Needed: 300 a year of the part that holds a slewing bearing's inner ring up against its seat, in the waist of a small robot arm. Heights count from the bearing's lower face.

- The inner ring is 100 mm in the bore and 107 mm outside. The spigot inside it ends 0.2 mm above the bearing's lower face.
- Six M4 threads begin 18 mm above the bearing's lower face, at radius 44 mm, at 30° and every 60°.
- An 8 mm pin at 106° and an 8 mm sensor at 8° pass through, both at radius 44 mm.
- Fixed parts surround it: a floor 6 mm below the bearing, a wall of 111 mm bore, and a hub 58 mm across.
- It turns with the arm and carries a tilting moment of 35 N m.
- Dry indoor use.

The tilting moment tries to pull the bearing off its spigot on one side. Shared by six screws at 44 mm, the worst one sees 2 x 35 / (6 x 0.044) = 265 N, which is light for M4. A plain ring in 6061, turned from tube, is enough.

The outside is 105 mm, so it laps about 2 mm under the inner ring, stays off the outer one and clears the fixed wall by 3 mm. The bore of 76 mm leaves 9 mm round the hub. At 5 mm thick it runs 1 mm above the floor, which rules out any head that stands proud. The screws are therefore countersunk from below; the sinks are about 2.2 mm deep and leave 2.8 mm under the heads.

The pin's hole is 8.2 mm and the sensor's 8.5 mm. Neither locates the ring: the six countersunk heads centre it, and the bearing's lower face sets its height.

The model, in FreeCAD:

```python
"""Clamp ring. Holds the waist bearing's inner ring on the spigot.
z = 0 is the ring's lower face, 5 mm below the bearing's; the sinks open there."""

import math

import FreeCAD as App
import Part
from FreeCAD import Vector


def polar(length, angle):
    a = math.radians(angle)
    return Vector(length * math.cos(a), length * math.sin(a), 0)


CLEAR = {3: 3.4, 4: 4.5, 5: 5.3}
SUNK_HEAD = {3: (6.72, 2), 4: (8.96, 2.5)}  # ISO 10642: head, key
LEAD = 0.4  # lead-in chamfers
FREE = 0.2  # play of a hole that only passes or clocks a pin
GAP = 0.5  # play of the sensor's hole
STOP_D = 8  # dowels that are end stops
SPIGOT_SHOULDER_D = 105
SPIGOT_BORE = 76
CLAMP_T, CLAMP_R = 5, 44
CLAMP_BOLTS = [polar(CLAMP_R, 30 + 60 * k) for k in range(6)]
WAIST_STOP_ANGLE = 106
WAIST_SENSOR_ANGLE = 8
WAIST_STOP_AT, WAIST_SENSOR_AT = polar(CLAMP_R, WAIST_STOP_ANGLE), polar(CLAMP_R, WAIST_SENSOR_ANGLE)
SENSOR_D = 8


def profile(*points):
    """A half section of (radius, z) points, to be revolved about z."""
    corners = [Vector(r, 0, z) for r, z in points]
    return Part.Face(Part.makePolygon(corners + corners[:1]))


def ring_profile(bore, outside, low, high, lead):
    """The half section of a plain ring, with its corners broken by lead."""
    r, s = bore / 2, outside / 2
    return profile((r + lead, low), (s - lead, low), (s, low + lead), (s, high - lead), (s - lead, high), (r + lead, high), (r, high - lead), (r, low + lead))


def hole(d, at):
    """The cutter of a hole through the ring."""
    return Part.makeCylinder(d / 2, CLAMP_T + 2, at - Vector(0, 0, 1))


ring = ring_profile(SPIGOT_BORE, SPIGOT_SHOULDER_D, 0, CLAMP_T, LEAD).revolve(Vector(0, 0, 0), Vector(0, 0, 1), 360)
sink_r = SUNK_HEAD[4][0] / 2
for p in CLAMP_BOLTS:
    ring = ring.cut(hole(CLEAR[4], p))
    ring = ring.cut(Part.makeCone(sink_r, 0, sink_r, p))  # 90 degree sink
for d, point in ((STOP_D + FREE, WAIST_STOP_AT), (SENSOR_D + GAP, WAIST_SENSOR_AT)):
    ring = ring.cut(hole(d, point))

result = ring
Part.show(result)
```
